Design the screw closure of a 1.8 mL freezer vial, for gloved fingers at 0.15 N m, 95 kPa inside and -196 to +121 °C. Below the vial's 12.4 mm rim, the mouth is 11.0 mm wide for 1.3 mm, with a 20 degree lead-in that widens its top 0.6 mm to 11.4 at the rim, then slopes in to a right-hand, single-start thread of 3.2 mm pitch that runs to 9 mm deep, with crests at 9.8 mm and a groove out to 10.9, 2.0 mm wide at its root with 20 degree flanks; ice may rise to 8.3 mm below the rim, and the room above is 10.8 mm high and 13.5 wide. It carries a rubber ring, 12.2 mm outside, 1.6 thick and 10.45 in the bore, with a 0.7 mm lip of 9.35 bore at its lower edge, squeezes it to 1.3 mm on the rim and takes an optional colour marker on top; 5 million are needed a year.

Five million a year, 121 °C and the thread point to injection moulding in medical PP.

The plug is 9.2 mm long under the flange, so its tip stops 7.9 mm below the rim, clear of the ice. Its thread is 10.7 mm over the crests and 9.6 at the root: 0.2 mm of play on each diameter, and 0.45 mm of overlap a side. The ring sits on a 10.7 mm seat, with its lip in a 9.6 mm groove above a collar, so it comes away with the cap. If the cap is overtightened by about 0.2 mm, the collar lands on the mouth's slope. The seat is no smaller than the thread, so an unsplit mould ring can form the sealing face and still draw off.

The plug is hollow and the head a cup, which saves plastic and cooling time. Two pips in the cup retain the marker. Fifty ribs give gloved fingers a hold.

The part in CadQuery (millimetres):

```python
"""Cap: heights from the underside of its flange, which sits 1.3 mm above the vial's rim."""

from math import radians, tan
import cadquery as cq

DRAFT = 0.5
EDGE_R = 0.2
LEAD_IN = 0.6  # of the plug, and of the mouth
SINK = 0.1  # how far a feature reaches into the body that carries it
BORE_D = 9.8  # the vial's thread, across its crests
THREAD_D = 10.9
PITCH = 3.2
PLAY = 0.2  # off both diameters of the plug
FLANK = 20  # also of the mouth's lead-in
ROOT_R = 0.15
PLUG_GROOVE_W = 1.0
GROOVE_Z = -12.2  # where the plug's helix starts, from the flange
GROOVE_TURNS = 4
CHAMFER = 30  # of the cones on which the grooves end
GASKET_T = 1.6  # free
LIP_T = 0.7
HEAD_H = 8.0
HEAD_D = 11.7
FLANGE_D = 12.8
FLANGE_EDGE_D = 12.6  # at both faces; the mould parts half-way between them, off the seal
FLANGE_H = 1.0
RECESS_D = 10.0
FLOOR_T = 1.0  # the cross wall, which sets the depth of the recess
RIBS = 50
RIB_D = 12.2
RIB_R = 0.28
RIB_H = 6.5
PIP_Z = 6.8
PIP_R = 0.35
PIP_H = 0.15
COLLAR_H = 0.9  # overtightened by 0.2, the collar lands on the mouth's step and spares the gasket
PLUG_L = 9.2
HOLLOW_D = 7.9
TAPER = tan(radians(DRAFT))
SLOPE = tan(radians(FLANK))
RAMP = tan(radians(CHAMFER))
PLUG_D = THREAD_D - PLAY
ROOT_D = BORE_D - PLAY
SEAT_H = GASKET_T - LIP_T


def polygon(*points):
    """A sketch of the closed polygon through the points."""
    return cq.Sketch().polygon([*points, points[0]])


def round_corners(sketch, radius, *points):
    """Fillet the sketch's vertices nearest to the points."""
    for point in points:
        sketch = sketch.reset().vertices(cq.selectors.NearestToPointSelector(point)).fillet(radius)
    return sketch.reset()


def thread_groove(open_d, root_d, root_w, z):
    """A trapezoidal groove with a rounded root that starts on +X at z and climbs by PITCH a turn."""
    open_w = root_w + abs(root_d - open_d) * SLOPE
    path = cq.Wire.makeHelix(PITCH, PITCH, root_d / 2)
    root = [(root_d / 2, -root_w / 2), (root_d / 2, root_w / 2)]
    section = polygon((open_d / 2, -open_w / 2), *root, (open_d / 2, open_w / 2))
    section = round_corners(section, ROOT_R, *root)
    turn = cq.Workplane("XZ").placeSketch(section).sweep(path, isFrenet=True)
    groove = turn.translate((0, 0, z))
    for i in range(1, GROOVE_TURNS):
        groove = groove.union(turn.translate((0, 0, z + i * PITCH)))
    return groove


collar_z = -GASKET_T - COLLAR_H

# Thread groove: from the tip of the plug up to the sloping underside of the collar
groove = thread_groove(PLUG_D + 2 * SINK, ROOT_D, PLUG_GROOVE_W, GROOVE_Z).intersect(
    cq.Workplane("XZ")
    .polyline([(0, -PLUG_L - 1), (PLUG_D, -PLUG_L - 1), (PLUG_D, collar_z + PLUG_D / 2 * RAMP),
               (0, collar_z - PLUG_D / 2 * RAMP)])
    .close()
    .revolve(360, (0, 0), (0, 1))
)

# Grip rib: tapered, with a round top
top = (RIB_R - RIB_H * TAPER, RIB_H)
half = polygon((0, FLANGE_H - SINK), (RIB_R, FLANGE_H - SINK), top, (0, RIB_H))
half = round_corners(half, EDGE_R, top)
rib = cq.Workplane("XZ").placeSketch(half).revolve(360, (0, 0), (0, 1))

# Hollow plug, collar, groove for the gasket's lip, seat, flange, and the head with its recess
ceiling = (HOLLOW_D / 2 - PLUG_L * TAPER, 0)
plug = [(HOLLOW_D / 2, -PLUG_L), (PLUG_D / 2 - LEAD_IN, -PLUG_L), (PLUG_D / 2, LEAD_IN - PLUG_L), (PLUG_D / 2, -GASKET_T)]
root = [(ROOT_D / 2, -GASKET_T), (ROOT_D / 2, -SEAT_H)]
seat, brim = (PLUG_D / 2 + SEAT_H * TAPER, 0), (FLANGE_EDGE_D / 2, FLANGE_H)
flange = [(FLANGE_EDGE_D / 2, 0), (FLANGE_D / 2, FLANGE_H / 2), brim, (HEAD_D / 2, FLANGE_H)]
lip = [(HEAD_D / 2 - (HEAD_H - FLANGE_H) * TAPER, HEAD_H), (RECESS_D / 2, HEAD_H)]
floor = (RECESS_D / 2 - HEAD_H * TAPER, FLOOR_T)
half = polygon((0, 0), ceiling, *plug, *root, (PLUG_D / 2, -SEAT_H), seat, *flange, *lip, floor, (0, FLOOR_T))
half = round_corners(half, EDGE_R, *root, seat, brim, *lip)
half = round_corners(half, FLOOR_T / 2, ceiling, floor)
cap = cq.Workplane("XZ").placeSketch(half).revolve(360, (0, 0), (0, 1)).cut(groove)

ribs = cq.Workplane("XY").polarArray(RIB_D / 2 - RIB_R, 180 / RIBS, 360, RIBS).eachpoint(rib.val())
cap = cap.union(ribs)

# Two pips, for an optional colour insert
pips = (
    cq.Workplane("XY", origin=(0, 0, PIP_Z))
    .polarArray(RECESS_D / 2 + PIP_R - PIP_H, 90, 360, 2)
    .sphere(PIP_R)
)
cap = cap.union(pips)

result = cap
```
